Background: a sensor head turns endlessly on a fixed, explosion-proof base. This part closes the base's top and carries the turning spindle and its drive.

Datum: the drive's mounting face, looking down, and the pan axis.

- Base tube below: 125 mm outside, M120 x 1.5 thread inside, rim 12.5 mm up, O-ring 118 x 1.5 at the rim
- Spindle: 20 mm; bearings 20 x 32 x 7, the lower flush with the datum, the upper ending at 41; seal 24 x 32 x 5 above it
- A turning neck, bore 59, starts 17.5 up and is closed at 54
- Flamepath round the spindle: 25 mm, gap 0.15 on the diameter; six full turns on the thread
- Drive screws from below: M5 (±31.5, 13); dowels 4 mm (±31, 4); M3 (±11, -26) and (±24, -31)
- Sideways push of 100 N, 267 mm up; explosion 1 MPa
- Outdoors; 100 a year

Nearly everything here is round about one axis, and the bearing seats and flamepath must run true to each other. I turn the part from 304 bar, which also stands the weather bare.

A disc, 16 mm thick, screws into the tube. Its thread is 10 mm long, so six turns remain after the chamfer, and a relief above it holds the O-ring under the 125 mm rim.

A boss of 52 mm rises to 50 mm inside the neck, 3.5 clear of it. This height sets the bearings' centres 34 mm apart. The push then loads the upper one with about 100 x 264 / 34 = 780 N, which a 6804 carries. Between them the bore narrows to 20.15 for exactly 25 mm: the flamepath. Short reliefs keep its ends off the bearings' inner rings.

The drive's holes are blind, at most 9 deep in the 16 mm disc, so no screw opens the enclosure.

The model, in build123d:

```python
"""Base top."""

from build123d import *

SKIN = 1.5
LEAD_IN, TIGHT = 0.5, 0.02  # chamfers; the interference of a bearing's seat
FLAME_GAP = 0.15
BASE_D = 125
BASE_TOP_Z = 698
YOKE_SCREWS = [(-31.5, 13), (31.5, 13)]
YOKE_DOWELS = [(-31, 4), (31, 4)]
YOKE_DOWEL = (4, 12)
HEAD_BEARING = (20, 32, 7)
READER_SCREWS = [(-11, -26), (11, -26)]
BOARD_POSTS = [(-24, -31), (24, -31)]
BASE_THREAD = 120
BASE_CAP_Z = 694.5
PAN_MOUNT_Z = 682
BOSS = (52, 732)
UPPER_BEARING_Z = 716


def facing(point, way, x_dir=None):
    """A place whose z axis points that way."""
    return Plane(origin=tuple(point), z_dir=tuple(way), x_dir=x_dir).location


def pierce(places, d, depth=SKIN, proud=0.5):
    """Holes that go in from each place along its -z."""
    with Locations(*[place * Pos(0, 0, (proud - depth) / 2) for place in places]):
        Cylinder(d / 2, depth + proud, mode=Mode.SUBTRACT)


def turned(*profile):
    """Revolves a half section of (radius, z) about z."""
    revolve(Face(Wire.make_polygon([(r, 0, z) for r, z in profile])), Axis.Z)


JOURNAL_R = HEAD_BEARING[0] / 2
BEARING_R = (HEAD_BEARING[1] - TIGHT) / 2
BEARING_W = HEAD_BEARING[2]
DOWEL_SEAT = YOKE_DOWEL[0] - TIGHT / 2


def drive_holes(z):
    """The blind holes of yoke, read head and board, in a face that looks down."""
    below = lambda spots: [facing((x, y, z), (0, 0, -1)) for x, y in spots]
    pierce(below(YOKE_SCREWS), 5, 9)
    pierce(below(YOKE_DOWELS), DOWEL_SEAT, 8)
    pierce(below(READER_SCREWS + BOARD_POSTS), 3, 8)


BASE_R = BASE_D / 2
THREAD_RELIEF, RELIEF_R = 2.5, BASE_THREAD / 2 - 1.1  # an O-ring lies in each thread's relief
FLAME_R, RING_RELIEF_R = JOURNAL_R + FLAME_GAP / 2, BEARING_R - 1.5  # a relief keeps each flamepath's end off the bearing's inner ring
LOWER_SEAT = [(FLAME_R, BEARING_W + 1), (RING_RELIEF_R, BEARING_W + 1), (RING_RELIEF_R, BEARING_W), (BEARING_R, BEARING_W), (BEARING_R, 0.3)]
BOSS_TOP, TOP_RIM, TOP_FACE, UPPER_SEAT = (z - PAN_MOUNT_Z for z in (BOSS[1], BASE_CAP_Z, BASE_TOP_Z, UPPER_BEARING_Z))
BASE_TOP_PROFILE = [(BEARING_R + 0.3, 0), (BASE_THREAD / 2 - 1, 0), (BASE_THREAD / 2, 1), (BASE_THREAD / 2, TOP_RIM - THREAD_RELIEF), (RELIEF_R, TOP_RIM - THREAD_RELIEF), (RELIEF_R, TOP_RIM), (BASE_R, TOP_RIM),
                    (BASE_R, TOP_FACE - 1.5), (BASE_R - 1.5, TOP_FACE), (BOSS[0] / 2, TOP_FACE), (BOSS[0] / 2, BOSS_TOP - 1), (BOSS[0] / 2 - 1, BOSS_TOP), (BEARING_R + LEAD_IN, BOSS_TOP), (BEARING_R, BOSS_TOP - 1),
                    (BEARING_R, UPPER_SEAT), (RING_RELIEF_R, UPPER_SEAT), (RING_RELIEF_R, UPPER_SEAT - 1), (FLAME_R, UPPER_SEAT - 1), *LOWER_SEAT]

with BuildPart() as top:
    turned(*BASE_TOP_PROFILE)
    drive_holes(0)

result = top.part
```
